The chamber of a steam steriliser needs a bottom that drains to its middle. It closes the lower end of a shell of 400 mm bore and 406 mm outside; take that joint, on the axis, as datum and measure down. Pumps stand 131 mm below it. A drain socket, 22 mm across with a 16 mm spigot, goes on the axis. A socket of the same size for a temperature sensor goes 98 mm to the right, its axis tilted 12° from vertical. A flat strainer, 130 mm across, lies loose over the drain and rests on its rim; water must run under it. Four lugs are welded to the inside wall, 6 to 9 mm down, and carry the loaded baskets: 284 N in all. Design pressure is 2.9 bar at up to 140 °C, tested with water at 4.35 bar, and each cycle draws a vacuum. Condensate and spilt media collect here. Make 300 a year.

A flat bottom would need thick plate, and a half sphere would be 200 mm deep where the pumps allow 131. I choose a shallow dish, about 81 mm deep inside: a crown of 350 mm radius joined to the wall by a 40 mm knuckle. In 3 mm sheet the knuckle sees about 0.29 × 350 × 1.49 / (2 × 3) = 25 MPa, where 1.49 allows for its tighter curve.

It is spun from 316 stainless, which suits 300 a year and stands hot condensate. A flat 50 mm across in the middle lets the blank be clamped for spinning and seats the drain socket squarely.

The crown falls toward the drain. At the strainer's rim it is 2.3 mm above the flat, so water passes below. A straight skirt of 10 mm keeps the shell's weld off the knuckle and gives the lugs an upright wall. Both ports are 16.2 mm; the sensor's is drilled square to the crown.

The model, in build123d:

```python
"""Bottom dish, drawn upside down: z = 0 is the joint with the shell, and z counts downward from it."""

from math import asin, degrees
from build123d import *

BORE_R, WALL, SHELL_H = 200, 3, 420
COLLAR_Z = 730
SHELL_Z = COLLAR_Z - SHELL_H
BOTTOM_DISH = dict(radius=BORE_R, flat=25, crown=350, knuckle=40, skirt=10)
PORT_D = 16.2
SENSOR_TILT = 12
Z = Vector(0, 0, 1)
CUT = Mode.SUBTRACT


def facing(at, way, x=None):
    """A place whose z axis points that way."""
    return Location(Plane(at, x_dir=x, z_dir=way))


def bore(d, *places, along=Z, length=30):
    """Cuts holes that are centred on the places."""
    with Locations(*[facing(Vector(p), along) for p in places]):
        Cylinder(d / 2, length, mode=CUT)


def dish_line(radius, flat, crown, knuckle, skirt, grow=0):
    """A dished end's inside from its rim on z = 0 to its axis, as (radius, z)."""
    turn = degrees(asin((radius - knuckle - flat) / (crown - knuckle)))
    with BuildLine() as line:
        Line((radius + grow, 0), (radius + grow, skirt))
        corner = JernArc((radius + grow, skirt), (0, 1), knuckle + grow, 90 - turn)
        dome = JernArc(corner @ 1, corner % 1, crown + grow, turn)
        Line(dome @ 1, (0, (dome @ 1).Y))
    return line.wire()


def dish(sizes, hole, t, over=0):
    inner, outer = dish_line(**sizes, grow=over), dish_line(**sizes, grow=over + t)
    with BuildPart() as p:
        with BuildSketch(Plane.XZ):
            with BuildLine():
                add([inner, outer])
                Line(inner @ 0, outer @ 0)
                Line(inner @ 1, outer @ 1)
            make_face()
        revolve(axis=Axis.Z)
        bore(hole, (0, 0), length=400)
    return p.part


SUMP_Z = SHELL_Z - (dish_line(**BOTTOM_DISH) @ 1).Y
SENSOR_WAY = Z.rotate(Axis.Y, SENSOR_TILT)
SENSOR_SEAT = Vector(BOTTOM_DISH["flat"], 0, SHELL_Z - SUMP_Z - BOTTOM_DISH["crown"]) + SENSOR_WAY * (BOTTOM_DISH["crown"] + WALL)

with BuildPart() as p:
    add(dish(BOTTOM_DISH, PORT_D, WALL))
    bore(PORT_D, SENSOR_SEAT, along=SENSOR_WAY)

result = p.part
```
